Design the back wall of a tracked robot's welded steel hull, 25 a year, measured in height from the ground, in width from the middle plane and forward from the wall's rear face. Hull sides end at width 200, the floor's upturned edge at height 180 and the deck frame at 503; side covers lie on faces at width 274 with M5 screws 88 mm forward at heights 465 and 490, and a mudguard fills the space below them, with flanges 4 mm thick on the hull sides and, beyond width 208, a floor up to height 449 ahead of the wall and 407 at it. A plate centred at height 370 is held by M5 screws 106 to each side and 35 above and below, with a 25 mm isolator 75 to the left and a 22 mm stop button 75 to the right, while a trailer pulls with 1,000 N at height 338 on a hitch held by four M10 bolts at height 222, widths 45 and 110, backed by a beam, and two M10 eye bolts sit at height 275, width 172. Six closed 4 mm blind rivets sit at width 186 on the right, the lowest at height 325 and the others above it, 19 apart.

The mudguard decides the outline. Below it the wall is only as wide as the hull, 400 mm. From height 415 its edges slope out to 476 mm at height 453, just over the mudguard's crest, and only from there up do the wings start.

Each wing folds forward by 65 degrees, runs 69 mm, and folds by 25 more into a tab 32 mm long, where the cover's screws find self-clinching nuts. It is all one sheet of 3 mm S235, laser-cut and folded, which welds to the hull without brackets.

Isolator and stop button pass through holes of 25.5 and 22.3 mm, so their bodies lie inside the hull, and four 6.4 mm holes take clinch nuts for their plate. The M10 bolts get 11 mm holes; the beam behind the wall spreads the trailer's pull. Six 4.1 mm rivet holes run down the right edge.

CAD program (CadQuery, mm):

```python
"""Rear wall. X points to the robot's left, Y up from the ground, and Z forward from the wall's rear face."""

import math
import cadquery as cq

SIDES = (-1, 1)  # right, left
HULL_Y, HULL_T, HULL_R = 200, 3, 4  # half width, sheet, inside bend radius
RIM = 503
REAR_SEAM = 180
TAB_Y, TAB_L = 274, 32  # the wings' tabs carry the side panels
REAR_WING, REAR_WING_Z, REAR_HALF, REAR_TAB_HOLES = 65, 453, 238, (465, 490)
CLINCH_HOLE = 6.4
REAR_PLATE_Z = 370
REAR_FITTING_Y = 75
REAR_PLATE_SCREWS = [(y, z) for y in (-106, 106) for z in (-35, 35)]
HITCH_REAR_Z = 282
HITCH_BOLT_DROP = 60
HITCH_BOLTS = (-110, -45, 45, 110)
EYE_Y, EYE_Z = 172, 275
RIVETS = [(186, 325 + 19 * k) for k in range(6)]  # down the rear wall's right edge


def sin(degrees):
    return math.sin(math.radians(degrees))


def cos(degrees):
    return math.cos(math.radians(degrees))


def tan(degrees):
    return math.tan(math.radians(degrees))


def moved(points, by):
    return [(x + by[0], y + by[1]) for x, y in points]


def on_bend(centre, radius, angle):
    """The point (x, z) on a bend after that much turn from the wall's plane."""
    return centre[0] + radius * sin(angle), centre[1] - radius * cos(angle)


HULL_BEND = HULL_R + HULL_T
TAB_HOLE = TAB_L - 13


def wing(half, low, angle, tab_holes):
    """The left wing of an end wall, with a tab whose clinch nuts take the side panel."""
    root = (half, HULL_BEND)
    knee = (TAB_Y - HULL_BEND, HULL_BEND + (TAB_Y - half - HULL_BEND) * tan(angle))
    tip = knee[1] + TAB_L
    body = (
        cq.Workplane("XZ", origin=(0, RIM, 0))
        .moveTo(half, 0)
        .threePointArc(on_bend(root, HULL_BEND, angle / 2), on_bend(root, HULL_BEND, angle))
        .lineTo(*on_bend(knee, HULL_BEND, angle))
        .threePointArc(on_bend(knee, HULL_BEND, (angle + 90) / 2), (TAB_Y, knee[1]))
        .lineTo(TAB_Y, tip)
        .lineTo(TAB_Y - HULL_T, tip)
        .lineTo(TAB_Y - HULL_T, knee[1])
        .threePointArc(on_bend(knee, HULL_R, (angle + 90) / 2), on_bend(knee, HULL_R, angle))
        .lineTo(*on_bend(root, HULL_R, angle))
        .threePointArc(on_bend(root, HULL_R, angle / 2), (half, HULL_T))
        .close()
        .extrude(RIM - low)
        .edges(">Z and |X")
        .fillet(3)
    )
    clinch_holes = (
        cq.Workplane("YZ", origin=(TAB_Y - HULL_T - 1, 0, 0))
        .pushPoints([(z, knee[1] + TAB_HOLE) for z in tab_holes])
        .circle(CLINCH_HOLE / 2)
        .extrude(HULL_T + 2)
    )
    return body.cut(clinch_holes)


half = [(HULL_Y, REAR_SEAM), (HULL_Y, REAR_WING_Z - 38), (REAR_HALF, REAR_WING_Z), (REAR_HALF, RIM)]
wall = (
    cq.Workplane("XY")
    .polyline(half + [(-y, z) for y, z in half[::-1]])
    .close()
    .extrude(HULL_T)
    .faces(">Z")
    .workplane(origin=(0, 0, HULL_T))
    .pushPoints([(REAR_FITTING_Y, REAR_PLATE_Z)])
    .hole(25.5)
    .pushPoints([(-REAR_FITTING_Y, REAR_PLATE_Z)])
    .hole(22.3)
    .pushPoints([(-y, z) for y, z in RIVETS])
    .hole(4.1)
    .pushPoints(moved(REAR_PLATE_SCREWS, (0, REAR_PLATE_Z)))
    .hole(CLINCH_HOLE)
    .pushPoints([(y, HITCH_REAR_Z - HITCH_BOLT_DROP) for y in HITCH_BOLTS] + [(s * EYE_Y, EYE_Z) for s in SIDES])
    .hole(11)
)

left_wing = wing(REAR_HALF, REAR_WING_Z, REAR_WING, REAR_TAB_HOLES)
result = wall.union(left_wing).union(left_wing.mirror("YZ"))
```
